On the nozzle arm of a microplate dispenser, a holder slides fore and aft over a fixed bar. This part gives the holder its track and carries the knob that trims its position.

- Datum: at half the bar's height, 15 mm to the left of the middle of the nozzle row in its front setting; x forward, y right, z up.
- Bar: y = -9 to 3, z = ±9, ending at x = 50. It may be tapped. Its left face has two openings, x = -21 to -9 and 15 to 27, which must be covered.
- The holder's saddle slides over the bar with its underside at z = 11.5. It sweeps x = -52 to 39.
- Knob: M6 thread, 1 mm pitch, on the axis y = -4, z = 18. The rear of its head stands at x = 50 and moves ±1 mm. The setting must lock.
- Loads: 20 N down from the saddle; 8 N along x on the knob.
- Wiped with 70% ethanol.
- Yearly need: 300.

One angle does three jobs here. Its upper leg fills the 2.5 mm between bar and saddle and is the surface on which the saddle slides. The bar backs it all along, so 20 N cannot bend it. The side leg covers the two openings and takes two countersunk M3 screws, placed clear of them at x = -25 and 35.

In front, a block 10 mm long rises to z = 25 and holds the knob's thread. It starts at x = 39, where the saddle's sweep ends, and stops at x = 49. That leaves 1 mm behind the knob's head, just enough for the trim. An M3 hole from the top meets the M6 thread at right angles, for a set screw that locks the knob.

The part is milled from aluminium, because block and thin legs in one piece keep the knob's axis true to the track. Black anodising protects the sliding face. The top edges have 1.5 mm chamfers, and a 3 mm radius joins the side leg to the overhanging block.

The model, in CadQuery:

```python
"""Side strip."""

import cadquery as cq

BAR_Y = (-9, 3)
BAR_HALF = 9
SIDE_HOLES = [(-25, 0), (35, 0)]
SIDE_T = 2.5
SIDE_END = 43
SADDLE_X = (-49, 38)
SADDLE_Z = BAR_HALF + SIDE_T
SADDLE_TOP = 25
ROW_TRIM = 1
BLOCK_CHAMFER = 1.5
KNOB_X = 50
KNOB_AXIS = (-4, 18)
LOCK_X = 44
CLEAR = {2.5: 2.9, 3: 3.4, 4: 4.5}


def span(x0, x1, y0, y1, z0, z1):
    """A box between limits."""
    return cq.Workplane(origin=(x0, y0, z0)).box(x1 - x0, y1 - y0, z1 - z0, centered=False)


left, block = BAR_Y[0] - SIDE_T, SADDLE_X[1] + ROW_TRIM
start, end = SADDLE_X[0] + 1, KNOB_X - 1

result = (
    span(start, SIDE_END, left, BAR_Y[0], -BAR_HALF, SADDLE_Z)
    .union(span(start, end, left, BAR_Y[1], BAR_HALF, SADDLE_Z))
    .union(span(block, end, left, BAR_Y[1], BAR_HALF, SADDLE_TOP))
    .faces(">Z")
    .edges()
    .chamfer(BLOCK_CHAMFER)
    .edges("|Y")
    .edges(cq.selectors.NearestToPointSelector((SIDE_END, left + SIDE_T / 2, BAR_HALF)))
    .fillet(3)
    .copyWorkplane(cq.Workplane("YZ", origin=(end, 0, 0)))
    .pushPoints([KNOB_AXIS])
    .hole(6)
    .copyWorkplane(cq.Workplane("XY", origin=(0, 0, SADDLE_TOP)))
    .pushPoints([(LOCK_X, KNOB_AXIS[0])])
    .hole(3, SADDLE_TOP - KNOB_AXIS[1])
    .copyWorkplane(cq.Workplane("XZ", origin=(0, left, 0)))
    .pushPoints(SIDE_HOLES)
    .cskHole(CLEAR[3], 2 * 1.12 * 3, 90)
)
```
